Each end of a servo motor's rotor needs a ring that stops the magnets endways and offers metal to drill away for balance, without leading magnetic flux past the magnets. It sits on a steel shaft 48.05 mm across, in a 6 mm space between the core and a 54 mm collar at one end or a circlip at the other; the magnets lie between radius 38 and 41.5, and the finished rotor passes through an 85 mm bore. The rotor weighs about 7 kg, turns at 4500 rpm and may run 100 K warm; 2,000 rings a year.

A steel ring would short the magnets' flux at their ends, so this one is brass, turned from tube. At 82 mm across it overlaps most of each magnet's end and still clears the 85 mm bore by 1.5 mm all round.

It fills the 6 mm space, which gives about 175 g of metal to work with. Balancing to G2.5 at 4500 rpm allows some 37 g mm for 7 kg. A 6 mm hole, 4 mm deep at a radius of 33 mm, removes about 1 g and corrects 32 g mm, so a few shallow holes are enough.

The bore is 47.96 mm, a press fit of 0.09 mm. Brass grows more than steel, and 100 K of warming takes about 0.04 mm of that, so the ring stays tight. A 0.6 mm lead-in on one side starts it on the shaft.

CAD program (CadQuery, mm):

```python
"""Balance ring."""

import cadquery as cq

LEAD = 0.6  # lead-in of the bore, and chamfer of the outer edge on the same side
PRESS = 0.05
TIGHT = 0.09
CORE_BORE = 48
BALANCE_D, BALANCE_WIDTH = 82, 6
BALANCE_BORE = CORE_BORE + PRESS - TIGHT  # still tight when the brass is 100 K warmer

BALANCE_INSIDE = [(BALANCE_BORE / 2 + LEAD, 0), (BALANCE_BORE / 2, -LEAD), (BALANCE_BORE / 2, -BALANCE_WIDTH)]
BALANCE_OUTSIDE = [(BALANCE_D / 2 - LEAD, 0), (BALANCE_D / 2, -LEAD), (BALANCE_D / 2, -BALANCE_WIDTH)]

# a section of (radius, z), revolved about Z
result = (
    cq.Workplane("XZ")
    .polyline(BALANCE_INSIDE + BALANCE_OUTSIDE[::-1])
    .close()
    .revolve(360, (0, 0, 0), (0, 1, 0))
)
```
